Buffer for the end stops of a robot's shoulder and elbow: four per robot, 1,200 a year, all alike.

The pad is glued to the end face of a steel block. That face is 22 mm wide and 32 mm high. A cast nose comes toward it, flat and parallel at contact, and covers at least 17 × 27 mm of the pad. At the end of the working range, 33 mm or more lies between block and nose. The pad must not touch there, but has to within 4 mm of further travel.

In normal life it is hardly touched. In a runaway it takes up to 170 J once, and may then be replaced. It must soften the blow for an aluminium casting. Grease, coolant mist, 0 to 45 °C.

A block of polyurethane does this without moving parts. It takes much energy for its size and resists grease, and at 90 Shore A it is firm enough not to fold under the nose.

The thickness follows from the gap: 30 mm leaves at least 3 mm free at the end of the range and touches within the next 4 mm. It also gives the stroke. If 20 mm of it are used, 170 J means a mean force of 8.5 kN. A pad half as thick would double that on the casting. How far it really crushes has to be tested.

The pad is 22 mm wide, like the block, and 28 mm high, so 2 mm of steel stays free above and below for it to bulge over.

With plain flat faces it is simply sawn from 22 × 28 mm bar to length. It has no holes, so nothing starts a tear and no screw head can meet the nose.

The part in FreeCAD (millimetres):

```python
"""Stop pad. A buffer of 90 Shore A polyurethane."""

import FreeCAD as App
import Part
from FreeCAD import Vector

BLOCK_D = 22
BUFFER_H = 28
BUFFER_T = 30

pad = Part.makeBox(BLOCK_D, BUFFER_H, BUFFER_T, Vector(-BLOCK_D / 2, -BUFFER_H / 2, 0))

result = pad
Part.show(result)
```
